In a robot's forearm drive, a toothed belt HTD 5M, 9 mm wide, comes from a 24-tooth motor pulley that guides it with flanges. The driven wheel must turn at two thirds of the motor's speed, up to 3,450 rpm, and pass 3.4 N m at most into a reducer's hollow input shaft. That shaft is 48 mm outside and 29 mm inside and has four M3 threads in its end on a 39 mm circle. Its end stands 5 mm proud of the reducer's back, and the belt's middle runs 3.5 mm beyond that end. A 27 mm cable liner passes through the centre and turns slowly. 300 robots a year need one each.

Two thirds of the speed from 24 teeth means 36, which gives 56.2 mm over the teeth. The belt then pulls with 3.4 / 0.0286 = about 119 N at peak, light work for 6061. Aluminium also adds little inertia to a shaft at 3,450 rpm.

The wheel is 13 mm wide for a 9 mm belt. It has no flanges, since the motor pulley guides the belt, and it can therefore be slipped on from the side. A recess 48 mm across and 3 mm deep fits over the shaft's end and centres the wheel. Above it 1.9 mm is left under the grooves, the thinnest place. The wheel ends 2 mm short of the reducer's back.

The 29 mm bore matches the shaft and clears the liner by 1 mm all round. Four M3 screws pass 10 mm of metal. The same holes fix the turned blank while its grooves are milled, and then it is anodised.

The part in CadQuery (millimetres):

```python
"""Hollow pulley, turned about X. The reducer's back lies at x = 73, its shaft's end at x = 68 and the belt's middle at x = 64.5."""

import math
import cadquery as cq

CLEARANCE = {3: 3.4, 4: 4.5, 5: 5.5, 6: 6.6, 8: 9, 10: 11, 12: 13.5}

BELT_PITCH = 5
BELT_LINE = 0.57
GROOVE_DEPTH, GROOVE_R, GROOVE_FLARE, GROOVE_TIP = 2.2, 1.65, 8, 0.48  # its pulley's groove: depth, radius of the floor, angle of the flanks, radius at the rim
LARGE_TEETH = 36
J4_SHAFT, J4_PULLEY_X = (48, 29, 68), (58, 71)  # diameter, bore, end
CHAMFER = 0.4


def tip_d(teeth):
    return teeth * BELT_PITCH / math.pi - 2 * BELT_LINE


def groove_side(teeth):
    """One side of the groove on +x: the floor's middle, the foot and the head of the flank, the rounding's middle, and where it meets the rim."""
    rim, flare = tip_d(teeth) / 2, math.radians(GROOVE_FLARE)
    flank = cq.Vector(math.cos(flare), math.sin(flare), 0)
    out, floor = cq.Vector(-flank.y, flank.x, 0), cq.Vector(rim - GROOVE_DEPTH + GROOVE_R, 0, 0)
    beside = floor + out * (GROOVE_R + GROOVE_TIP)
    rounding = beside + flank * (math.sqrt((rim - GROOVE_TIP) ** 2 - beside.dot(out) ** 2) - beside.dot(flank))
    radial = rounding.normalized()
    spots = (
        floor - cq.Vector(GROOVE_R, 0, 0),
        floor + out * GROOVE_R,
        rounding - out * GROOVE_TIP,
        rounding + (radial - out).normalized() * GROOVE_TIP,
        radial * rim,
    )
    return [(spot.x, spot.y) for spot in spots]


def grooves(teeth, start, end):
    floor, foot, head, middle, rim = groove_side(teeth)
    across = lambda p: (p[0], -p[1])
    groove = (
        cq.Workplane("YZ", origin=(start, 0, 0))
        .moveTo(*across(foot))
        .threePointArc(floor, foot)
        .lineTo(*head)
        .threePointArc(middle, rim)
        .lineTo(rim[0] + 1, rim[1])
        .lineTo(rim[0] + 1, -rim[1])
        .lineTo(*across(rim))
        .threePointArc(across(middle), across(head))
        .close()
        .extrude(end - start)
        .val()
    )
    turns = [groove.rotate(cq.Vector(0, 0, 0), cq.Vector(1, 0, 0), 360 * k / teeth) for k in range(teeth)]
    return cq.Workplane(obj=cq.Compound.makeCompound(turns))


back, front = J4_PULLEY_X
rim_r, seat_r, bore_r = tip_d(LARGE_TEETH) / 2, J4_SHAFT[0] / 2, J4_SHAFT[1] / 2
shaft_end = J4_SHAFT[2]

# (level, radius), with the square outside corners chamfered
J4_PULLEY_PROFILE = [
    (back, rim_r - CHAMFER),
    (back + CHAMFER, rim_r),
    (front - CHAMFER, rim_r),
    (front, rim_r - CHAMFER),
    (front, seat_r + CHAMFER),
    (front - CHAMFER, seat_r),
    (shaft_end, seat_r),
    (shaft_end, bore_r + CHAMFER),
    (shaft_end - CHAMFER, bore_r),
    (back + CHAMFER, bore_r),
    (back, bore_r + CHAMFER),
]

J4_PULLEY_HOLES = (
    cq.Workplane("YZ", origin=(back, 0, 0))
    .polarArray(39 / 2, 45, 360, 4)
    .circle(CLEARANCE[3] / 2)
    .extrude(shaft_end - back)
)

pulley = (
    cq.Workplane("XY")
    .polyline(J4_PULLEY_PROFILE)
    .close()
    .revolve(360, (0, 0, 0), (1, 0, 0))
    .cut(grooves(LARGE_TEETH, back, front))
    .cut(J4_PULLEY_HOLES)
)

result = pulley
```
